- Closes one end of a square aluminium channel, 44.4 outside, that holds mains wiring. 10,000 a year.
- Datum: the channel's end face and centre.
- Front mouth: 39.4 between lips 1.3 thick, 41.8 inside, with a ledge along each side 3.9 behind the front. The row of front plates stops 14.7 in from the end; the cap covers the rest, flush with the front.
- Fixing: two 2.9 x 13 tapping screws, heads 5.5 across and 2.4 high, 19.2 either side of centre. No head may stand out.
- Rack bracket: two steel prongs, 6 wide, 1.5 thick and 9 long, inner edges 17.3 apart, in a plane 14.5 from centre. They plug in by hand on any of the four sides and stay in against 25 N. Nothing poked into their openings may reach the wiring.
- An earth nut, 8.1 across, sits on the centreline at the rear wall, 7.7 in.
- Flame-retardant.

Plate, cover and bracket sockets all point along one axis, so they are one PA6-GF30 V0 moulding from two halves.

The plate is 3.8 thick. Recesses 2.4 deep sink the screw heads and leave 1.4 under them, so 11.6 of each screw enters the channel. The cover runs 14.7 in, with rails 41.4 wide under the lips.

Four L-shaped pockets, one at each corner, give every side a pair of slots. Each slot is 1.8 wide and 9.4 deep, and closed by walls of 1.2. V-shaped ribs stand 1.3 apart, so a 1.5 prong flattens each by 0.1; I estimate a hold of 40 N, to be tested.

The pockets' walls leave 14.6 between them at the rear, where the earth nut sits. The plate is cored by 1.3 from inside. Each pocket has a shallow blind eye at its corner.

The part in CadQuery (millimetres):

```python
"""End cap."""

import math

import cadquery as cq

DRAFT = 0.5
FIT = 0.15
CRUSH_R, CRUSH, CRUSH_LEAD = 0.7, 0.1, 1.2  # V-shaped crush ribs: centre to crest, how far a crest is flattened, lead-in
EDGE = 0.3  # broken edges of the plate's outer face
SIDE = 44.4
END_CAP_L = 18.5
CAP_T = 3.8  # the plate of a cap
CORNER_R = 0.8
PORT_X = 19.2
FACE_W = 39
FACE_T, RAIL_W, RAIL_T = 3.8, 41.4, 2.3  # the front's thickness, and its rails under the lips
KEY_AT, KEY_FROM, KEY_W = 14.5, 8.5, 1.8  # L-shaped slots for the brackets
KEY_DEPTH, KEY_WALL = 9.4, 1.2  # each is a blind pocket, walled off from the wiring
EYE_AT = 16
EYE_D = 2.6
EYE_DEPTH = 2.5
HEAD_H = 2.4
CLEAR_D = 3.2
NOTCH_D = 6.4
CAP_CORING = 23
RIB_T = 2
SHELF_T = 2.5
EAR_T = 1.5
PRONG_W = 6
WEB_W = 2 * (KEY_FROM + FIT + PRONG_W)


def both_sides(x):
    return [(x, 0), (-x, 0)]


def rounded_square(side, radius):
    return cq.Sketch().rect(side, side).vertices().fillet(radius)


def drafted(outline, top, depth):
    """A prism down from z = top that narrows by the draft; outline(inset) gives its corners."""
    wires = [
        cq.Wire.makePolygon(
            [cq.Vector(x, y, top - d) for x, y in outline(d * math.tan(math.radians(DRAFT)))],
            close=True,
        )
        for d in (0, depth)
    ]
    return cq.Workplane(obj=cq.Solid.makeLoft(wires, True))


def key_slots(top, depth, wall=0):
    """The four L-shaped slots for the brackets, or a wall round them."""

    def outline(inset):
        grow = wall - inset
        outer, inner, start = KEY_AT + KEY_W / 2 + grow, KEY_AT - KEY_W / 2 - grow, KEY_FROM - grow
        return [(start, inner), (inner, inner), (inner, start), (outer, start), (outer, outer), (start, outer)]

    return drafted(outline, top, depth).mirror("YZ", union=True).mirror("XZ", union=True)


def front_outline(inset):
    """The front with its rails, hollowed behind."""
    back = SIDE / 2 - FACE_T
    face_x, face_y = FACE_W / 2 - inset, SIDE / 2 - inset
    rail_x, rail_y = RAIL_W / 2 - inset, back + RAIL_T - inset
    hollow_x, hollow_y = FACE_W / 2 - RIB_T + inset, back + FACE_T - SHELF_T + inset
    right = [
        (hollow_x, hollow_y),
        (hollow_x, back + inset),
        (rail_x, back + inset),
        (rail_x, rail_y),
        (face_x, rail_y),
        (face_x, face_y),
    ]
    return right + [(-x, y) for x, y in reversed(right)]


def cap_openings():
    """Bracket pockets, eyes and screw seats; z = 0 is the profile's end."""
    openings = key_slots(CAP_T, KEY_DEPTH)

    # two crush ribs grip each prong; by estimate a bracket holds with 40 N, to be tested
    rib_x = KEY_AT - (EAR_T / 2 - CRUSH + CRUSH_R)
    rib_y = (WEB_W - PRONG_W) / 2
    rib_points = [(rib_x, -rib_y), (rib_x, rib_y)]
    ribs = (
        cq.Workplane("XY", origin=(0, 0, CAP_T - CRUSH_LEAD))
        .pushPoints(rib_points)
        .polygon(3, 2 * CRUSH_R)
        .extrude(-KEY_DEPTH)
        .pushPoints(rib_points)
        .polygon(3, 2 * CRUSH_R)
        .extrude(CRUSH_LEAD, taper=8)
        .mirror("YZ", (KEY_AT, 0, 0), union=True)
    )
    for angle in (0, 90, 180, 270):
        openings = openings.cut(ribs.rotate((0, 0, 0), (0, 0, 1), angle))

    seats = (
        cq.Workplane("XY", origin=(0, 0, CAP_T))
        .rarray(2 * EYE_AT, 2 * EYE_AT, 2, 2)
        .circle(EYE_D / 2)
        .extrude(-EYE_DEPTH)
        .pushPoints(both_sides(PORT_X))
        .circle(CLEAR_D / 2)
        .extrude(-CAP_T)
        .pushPoints(both_sides(PORT_X + NOTCH_D / 2))
        .slot2D(2 * NOTCH_D, NOTCH_D)
        .extrude(-HEAD_H)
    )
    return openings.union(seats)


def cap(length):
    """A square plate with a short cover that runs into the profile; y is toward the front."""
    plate = (
        cq.Workplane("XY")
        .placeSketch(rounded_square(SIDE, CORNER_R))
        .extrude(CAP_T, taper=DRAFT)
        .faces(">Z")
        .edges()
        .chamfer(EDGE)
    )
    cover = drafted(front_outline, 0, length - CAP_T)
    walls = key_slots(0, KEY_DEPTH + KEY_WALL - CAP_T, KEY_WALL)  # walls of the pockets
    return plate.union(cover).union(walls)


# cored from inside
coring = (
    cq.Workplane("XY")
    .placeSketch(rounded_square(CAP_CORING, 2))
    .extrude(CAP_T - SHELF_T, taper=DRAFT)
)

result = cap(END_CAP_L).cut(coring).cut(cap_openings())
```
